A steel coupling pin slides up and down in this guide, which sits in a 20 mm steel plate with a 46 mm bore; the plate's upper face is the datum. The pin's shank measures 37.5 mm and its straight part ends 101 mm below a 58 mm collar. When shut, the collar rests on the guide at 22 mm above the plate; to open, the pin rises 70 mm. A second guide below the plate lines up within 0.2 mm. In a jerk the drawbar presses the pin sideways here with up to 6.2 kN. Grease may be forgotten, and dust is normal. One per tow tractor, 150 a year.

The pin is steel and may run dry, so its guide is phosphor bronze, turned from hollow bar with seat and bore in one chucking so that they run true.

The seat is 0.08 mm over the plate's 46 mm bore and is pressed in. That closes the 38 mm bore by about 0.07 mm. Of the 0.43 mm of play that remains, 0.2 mm may go to misalignment with the lower guide, and the pin still slides.

The head stands 22 mm above the plate and stops the collar. It also guides the raised pin: with the pin up, its straight shank still sits in 30 mm of bore. A flush bush would leave 8 mm, and the pin would tilt.

If only the 20 mm inside the plate carried the jerk, the pressure would be 6,200 / (37.5 × 20) = 8 MPa, low for this bronze. The 54 mm head gives a 4 mm shoulder on the plate, and chamfers lead the pin in.

The model, in FreeCAD:

```python
"""Upper bush."""

import FreeCAD as App
import Part
from FreeCAD import Vector

JAW_T = 20
PIN_D = 38
BUSH_OD = 46
BUSH_HEAD = 22
BUSH_PRESS = 0.08


def turned(profile):
    """Revolves corners (radius, z) about z."""
    points = [Vector(r, 0, z) for r, z in profile]
    face = Part.Face(Part.makePolygon(points + points[:1]))
    return face.revolve(Vector(0, 0, 0), Vector(0, 0, 1), 360)


def bush_profile(head_d, head):
    """A flanged bush that is pressed into its jaw; the head stands on z = 0."""
    bore, seat_r = PIN_D / 2, (BUSH_OD + BUSH_PRESS) / 2
    return [
        (bore + 1, -JAW_T),
        (seat_r - 0.5, -JAW_T),
        (seat_r, 1.5 - JAW_T),
        (seat_r, 0),
        (head_d / 2, 0),
        (head_d / 2, head - 0.5),
        (head_d / 2 - 0.5, head),
        (bore + 1, head),
        (bore, head - 1),
        (bore, 1 - JAW_T),
    ]


UPPER_BUSH = bush_profile(BUSH_OD + 8, BUSH_HEAD)

result = turned(UPPER_BUSH)
Part.show(result)
```
